This plate roofs the electronics bay of a camera drone and carries the camera's platform on six rubber mounts. Measured from the craft's centre (x right, y forward), M3 spacers 5 mm across end under it at (±14, 91.5), (0, 88), (±20, ±33.5) and (±12.5, −104). The mounts are 16 mm across, with 9 mm spigots entering 2.3 mm, and stand at (±47, −20.5), (±51.5, 20.5) and (±40.5, 80), while two aerial holders hang from M2.5 screws at (±38.9, 65.3) and (±34.6, 61.1). The camera loads each rear mount with up to 41 N, propellers 203 mm across turn about (±141, ±141), and 300 plates a year are needed for outdoor flying.

The load sits well outside the spacers, so the plate is a narrow spine with an arm out to each mount. Routing from flat sheet suits this outline and needs no tool. Flight plates are woven carbon and epoxy; the phenolic laminate of the parts list is for trial fits.

At 3 mm thick, the plate is deeper than the 2.3 mm spigots. The rear arms are 11.5 mm wide and run diagonally forward into the spine. Bending at their root is 41 N × 22.6 mm / 17.2 mm³ = 54 MPa. Carbon's 600 MPa holds only along its fibres; with the weave laid along the spine, these arms run at 45° to them, where such cloth bears about 110 MPa. They hold by a factor of two.

Each mount gets a 17.5 mm eye round a 9 mm hole, which supports the whole 16 mm rubber. The front eyes stay about 8 mm from the propellers. Their arms are broad enough to take the aerial holders' screws too. Windows run along the spine, and corners are rounded for the cutter.

CAD program (CadQuery, mm):

```python
"""Top plate."""

from math import dist
import cadquery as cq

PLATE_T = 3
CORNER_R, WINDOW_R = 2, 1.1  # routed corners: outlines, windows
M25_CLEAR = 2.7
M3_CLEAR = 3.2
ARM_ANGLES = (45, 135, 225, 315)
NOSE_POST, CENTRE_POST, TAIL_POST = (14, 91.5), (0, 88), (12.5, -104)
WAIST_POSTS = [(20, 33.5), (20, -33.5)]
TAIL_END_HALF = [(6, -103.7), (10, -108.3), (16.4, -108.3, 4), (16.4, -83.5)]
BUTTERFLY_HALF = [(0, -83.3), (3.3, -80.5), (6.5, -83.5), (6.5, -89.5), (3, -93.5), (0, -90.7)]
DAMPER_SPOTS = [(47, -20.5), (51.5, 20.5), (40.5, 80)]
DAMPER_LOBE_D = 17.5
DAMPER_HOLE = 9
REAR_OUTRIGGER = [(41, -26.5, 0), (49.1, -18.4, 0)]
SIDE_OUTRIGGER = [(51.5, 14.5, 0), (51.5, 26.5, 0)]
TOP_HALF = [*TAIL_END_HALF, (19, -80.5), (19, -42), (25, -36), (25, -10.5, 4), *REAR_OUTRIGGER, (28, 2.7), (28, 14.5), *SIDE_OUTRIGGER, (28, 26.5), (28, 47),
            (43, 64.5), (43, 70.5), (46.5, 74, 0), (38.3, 82, 0), (24.3, 68), (18.3, 68), (18.3, 95.8, 4), (10.5, 95.8), (7, 92.5)]
TOP_WINDOWS = [[(4, -61), (4, -71), (7.6, -75), (7.6, -64), (6, -61)],
               [(4, -22), (4, -28), (7, -31.3), (11, -27.5), (7, -22)],
               [(1.5, -3), (6, -1), (6, 6), (1.5, 6)],
               [(2, 44.5), (6.8, 48), (6.8, 51.5), (2, 51.5)],
               [(1.7, 57.5), (6.5, 61), (6.5, 65.5), (1.7, 65.5)],
               [(1.5, 69), (6.5, 69), (6.5, 84), (1.5, 84)]]
CHEVRON_HALF = [(0, -39.5), (7.6, -47), (7.6, -57.5), (4, -53.5), (4, -48.5), (0, -44.5)]
ANTENNA_AT = (70.7, 18.7)
ANTENNA_SCREW_PITCH = 6
SIDES = (1, -1)


def flipped(corners):
    """The mirror image about the centre line."""
    return [(-x, *rest) for x, *rest in corners]


def both(*spots):
    """Each spot, right and left."""
    return [(side * x, *rest) for x, *rest in spots for side in SIDES]


def whole(half):
    return half + flipped([corner for corner in half[::-1] if corner[0]])


def profile(corners, radius=0):
    """A closed wire through the corners, each rounded by its own radius or the common one."""
    radii = {corner[:2]: corner[2] if len(corner) > 2 else radius for corner in corners}
    wire = cq.Wire.makePolygon([cq.Vector(*spot) for spot in radii], close=True)
    for r in sorted(set(radii.values()) - {0}):
        wire = wire.fillet2D(r, [v for v in wire.Vertices() if any(radii[spot] == r and dist(spot, (v.X, v.Y)) < 1e-4 for spot in radii)])
    return wire


def window_pairs(windows):
    return [profile(corners, WINDOW_R) for window in windows for corners in (window, flipped(window))]


def slab(wires):
    """The wires, extruded to the plate thickness."""
    return cq.Workplane("XY").newObject(wires).toPending().extrude(PLATE_T)


LONG_POSTS, TAIL_POSTS = both(NOSE_POST, *WAIST_POSTS), both(TAIL_POST)
POSTS = [*LONG_POSTS, *TAIL_POSTS, CENTRE_POST]
DAMPERS = both(*DAMPER_SPOTS)
ANTENNAS = [cq.Location((0, 0, 0), (0, 0, 1), side * ARM_ANGLES[0]) * cq.Location((side * ANTENNA_AT[0], ANTENNA_AT[1], 0)) for side in SIDES]
ANTENNA_SCREWS = [(mount * cq.Location((side * ANTENNA_SCREW_PITCH / 2, 0, 0))).toTuple()[0][:2] for mount in ANTENNAS for side in SIDES]


def on_lobe(edge):
    """Whether an upright edge lies on the rim of a damper eye."""
    spot = (edge.Center().x, edge.Center().y)
    return any(abs(dist(spot, damper) - DAMPER_LOBE_D / 2) < 1e-3 for damper in DAMPERS)


def damper_plate(half):
    """A plate with an eye at each damper."""
    lobes = cq.Workplane("XY").pushPoints(DAMPERS).circle(DAMPER_LOBE_D / 2).extrude(PLATE_T)
    return (
        slab([profile(whole(half), CORNER_R)])
        .union(lobes)
        .edges("|Z")
        .filter(on_lobe)
        .fillet(CORNER_R)
        .faces(">Z")
        .workplane(origin=(0, 0, PLATE_T))
        .pushPoints(DAMPERS)
        .hole(DAMPER_HOLE)
    )


plate = (
    damper_plate(TOP_HALF)
    .cut(slab(window_pairs(TOP_WINDOWS)))
    .cut(slab([profile(whole(half), WINDOW_R) for half in (BUTTERFLY_HALF, CHEVRON_HALF)]))
    .faces(">Z")
    .workplane(origin=(0, 0, PLATE_T))
    .pushPoints(POSTS)
    .hole(M3_CLEAR)
    .pushPoints(ANTENNA_SCREWS)
    .hole(M25_CLEAR)
)

result = plate
```
